An overhung roller at the end of a pallet vehicle turns on a shaft with two bearings in one block. This part keeps the bearings apart and passes the shaft's end thrust to the block.

- The block's plain 47 mm bore holds both bearings, 70 mm apart over their outer faces.
- Bearings: 25 x 47 x 12 mm, sealed. Their outer rings slide in the bore; their inner rings, up to 32 mm across, turn with the shaft.
- An M6 set screw in the block presses inward at mid-length, and is all that holds the pair endways.
- End thrust: up to 840 N either way, from a pallet dragged across the roller under 2800 N.
- Indoors, damp at times. 400 a year.

With a plain bore, the block can be machined right through in one pass, and a loose sleeve does the work of two shoulders. Its length is 70 less two bearings, 46 mm, and both faces are turned so that the rings sit square.

It is 46.9 mm outside and slides into the bore by hand. The 40 mm bore lets it bear on the outer rings only, 4 mm clear of the inner ones. That leaves a 3.45 mm wall, enough to stand up to the set screw's point. The thrust itself is slight: 840 N on the 334 mm² of a chamfered end is 2.5 MPa.

Mild steel is therefore plenty. The sleeve is turned from tube, parted off and zinc-plated against damp. All four edges have 0.5 mm chamfers, which keep burrs off the bearings' faces.

The model, in CadQuery:

```python
"""Entry spacer."""

import cadquery as cq

BLOCK_L = 70
ENTRY_BEARING = (25, 47, 12)


def turned(*points):
    """A round piece, from the (diameter, z) corners of half its section."""
    return cq.Workplane("XZ").polyline([(d / 2, z) for d, z in points]).close().revolve(360, (0, 0), (0, 1))


def tubular(outside, inside, length, edge, start=0):
    """A sleeve with all four edges chamfered."""
    end = start + length
    return turned((inside + 2 * edge, start), (outside - 2 * edge, start), (outside, start + edge), (outside, end - edge),
                  (outside - 2 * edge, end), (inside + 2 * edge, end), (inside, end - edge), (inside, start + edge))


spacer = tubular(ENTRY_BEARING[1] - 0.1, 40, BLOCK_L - 2 * ENTRY_BEARING[2], 0.5)

result = spacer
```
